Please design the tube that takes cooled leakage oil, about 1 L/min, from a fan cooler down into the tank of a hydraulic power unit. The oil must not splash or foam as it arrives.

Take the middle of the lid's top face as the origin, with x right, y back and z up, in mm. The cooler's fitting takes 10 mm tube, 12 deep; the tube ends in it at (-17, -222, 236) and enters leftward. The cooler is mounted last, and slides onto the tube from the left. The lid has a 16 mm hole at (75, -222), with a rubber grommet for 10 mm tube. The oil's lowest level is z -173, and the tank floor is at z -413.

There is hardly any pressure, and nothing else holds the tube. Volume: 200 a year.

Fitting and lid hole lie in one line along x, so a single bend does it: 92 mm out from the cooler, then straight down through the grommet.

The lower end is at z -302. That is 129 mm under the lowest oil level, so the oil arrives without falling through air, and 111 mm above the floor, away from what settles there.

The tube is 10 x 1 mm steel, bent to a radius of 24 mm. After the bend 68 mm of the level leg stay straight, enough for the nut and for the cooler to slide on. The long leg is straight over its whole length, so that it can be pushed through the grommet from above. Fitting and grommet then hold it at two points. In the 8 mm bore 1 L/min moves at only 0.33 m/s.

The outside is painted, with the upper end masked for the bite ring.

CAD program (build123d, mm):

```python
"""Cooler tube.

The origin is the middle of the tube's end in the cooler's fitting, which is (-17, -222, 236) from the middle of the lid's top face; the axes point the same way.
COOLER_TUBE_END counts from the ground under the tank, where the lid's top face is at 482; COOLER_PORT_Z counts from that face.
"""

import math
from build123d import *

G18 = (9.73, 0.907)
G14 = (13.16, 1.337)
SPOT_DEPTH = 1
TANK_TOP = 471
TRAY_T = 3
LID_T = 6
LID_SPACER = (6.4, 12, 2)
LID_Z = TANK_TOP + TRAY_T + LID_SPACER[2] + LID_T
END_SCREW_X = 375
FLANGE_X, AXIS_Y, AXIS_H = 250, -117, 90
AXIS_Z = LID_Z + AXIS_H
PUMP_DRAIN_X, PUMP_DRAIN_Z = 68, -10
THRUST_PAD_Y = 48.5
COOLER_AT = (-47, -97)
COOLER_PORTS = 250
COOLER_PORT_Z = 214
STACK_Y, MANIFOLD_TOP = 200, 620
MANIFOLD_FRONT = -57
FRONT_SEAT = MANIFOLD_FRONT + SPOT_DEPTH
STATION_PITCH = 57
STATIONS = [-153 + k * STATION_PITCH for k in range(7)]
STACKED = STATIONS[3:6]
STEADY = STATIONS[6]
SYSTEM_TAP = (-255, -94)
SANDWICH_H = 40
TAP_FACE = -50
BAR_X = -END_SCREW_X
BAR_W = 35
GAUGE_Y = [-255 + 100 * k for k in range(5)]
SWITCH_LINE_Y = 130
BAR_PORT_Y = [*GAUGE_Y[:-1], SWITCH_LINE_Y]  # the last gauge and the switch share a line
LINE_STUD = (G18, 6, 14, 12, 28)
DRAIN_STUD = (G14, 10, 19, 19, 34)
COOLER_ELBOW = (G14, 10, 15, 19, 22, 42)
STAB = 12
LINE_Z, LINE_TILT, LINE_KNEE, LINE_REACH = 494, 30, 42, 60
LINE_LANES = [(-276, 60), (-284, 75), (-292, 90)]  # x along the gauge bar, y along the manifold
DRAIN_KNEE_X = 233
COOLER_TUBE_X = 75
COOLER_TUBE_END = 180
CUT = Mode.SUBTRACT
X = Vector(1, 0, 0)
Y = Vector(0, 1, 0)


def across(w):
    return -w / 2, w / 2


def facing(origin, z_dir, x_dir=None):
    """The place of a piece whose z points along z_dir."""
    return Plane(Vector(origin), x_dir=x_dir, z_dir=z_dir).location


def spot(place, *point):
    return (place * Pos(*point)).position


COOLER_TUBE_AT = (COOLER_TUBE_X, COOLER_AT[1] - COOLER_PORTS / 2)
MOTOR = Pos(FLANGE_X, AXIS_Y, AXIS_Z)
MANIFOLD = Pos(0, STACK_Y, MANIFOLD_TOP)
COOLER = Pos(*COOLER_AT, LID_Z)


def station(x, level):
    """The NG6 face at a station, above so many sandwich plates."""
    return MANIFOLD * Pos(x, 0, level * SANDWICH_H) * Rot(0, 0, 90)


DOWN_LEFT = Vector(-math.sin(math.radians(LINE_TILT)), 0, -math.cos(math.radians(LINE_TILT)))
TAP_STUDS = [facing(spot(station(x, level), TAP_FACE, 0, SANDWICH_H / 2), -Y) for x, level in [*[(x, 2) for x in reversed(STACKED)], (STEADY, 1)]]
BAR_STUDS = [facing((BAR_X + BAR_W / 2, y, LINE_Z), X) for y in BAR_PORT_Y]
SYSTEM_STUD = MANIFOLD * facing((SYSTEM_TAP[0], FRONT_SEAT, SYSTEM_TAP[1]), -Y)
AT_COOLER_ELBOW, AT_DRAIN_ELBOW = [COOLER * Pos(0, y, COOLER_PORT_Z) for y in across(COOLER_PORTS)]
AT_DRAIN_STUD = MOTOR * facing((PUMP_DRAIN_X, THRUST_PAD_Y, PUMP_DRAIN_Z), Y)


def in_elbow(place, fitting, back=STAB):
    return spot(place, fitting[5] - back, 0, fitting[4])


def in_stud(place, fitting):
    return spot(place, 0, 0, fitting[4] - STAB)


def gauge_line(k):
    """From a reducing valve down to the lid, and round to its gauge."""
    corner, end, (x, y) = spot(TAP_STUDS[k], 0, 0, LINE_REACH), in_stud(BAR_STUDS[k], LINE_STUD), LINE_LANES[k]
    knee = corner + DOWN_LEFT * LINE_KNEE
    return [in_stud(TAP_STUDS[k], LINE_STUD), corner, knee, (knee.X, y, LINE_Z), (x, y, LINE_Z), (x, end.Y, LINE_Z), end]


def bent_tubes():
    """Each bent tube as (diameter, wall, bend radius, corners of its middle line)."""
    tap, switch = in_stud(SYSTEM_STUD, LINE_STUD), in_stud(TAP_STUDS[3], LINE_STUD)
    cooled, hot, pump = in_elbow(AT_COOLER_ELBOW, COOLER_ELBOW), in_elbow(AT_DRAIN_ELBOW, COOLER_ELBOW), in_stud(AT_DRAIN_STUD, DRAIN_STUD)
    return {
        "Hob clamp line": (6, 1, 12, gauge_line(0)),
        "Tailstock line": (6, 1, 12, gauge_line(1)),
        "Work clamp line": (6, 1, 12, gauge_line(2)),
        "System line": (6, 1, 12, [tap, (tap.X, LINE_LANES[2][1] + 6, tap.Z), (LINE_LANES[2][0] - 20, GAUGE_Y[3], LINE_Z), in_stud(BAR_STUDS[3], LINE_STUD)]),
        "Switch line": (6, 1, 12, [switch, spot(TAP_STUDS[3], 0, 0, LINE_REACH - 12), (switch.X, SWITCH_LINE_Y, LINE_Z), in_stud(BAR_STUDS[4], LINE_STUD)]),
        "Drain tube": (DRAIN_STUD[1], 1, 24, [hot, (DRAIN_KNEE_X, hot.Y, hot.Z), (pump.X, hot.Y, pump.Z), pump]),
        "Cooler tube": (COOLER_ELBOW[1], 1, 24, [cooled, (*COOLER_TUBE_AT, cooled.Z), (*COOLER_TUBE_AT, COOLER_TUBE_END)]),
    }


TUBES = bent_tubes()
name = "Cooler tube"

d, wall, radius, corners = TUBES[name]
points = [Vector(p) - Vector(corners[0]) for p in corners]
with BuildPart() as tube:
    with BuildLine() as path:
        FilletPolyline(*points, radius=radius)
    with BuildSketch(Plane((0, 0, 0), z_dir=points[1])):
        Circle(d / 2)
        Circle(d / 2 - wall, mode=CUT)
    sweep(path=path.line)

result = tube.part
```
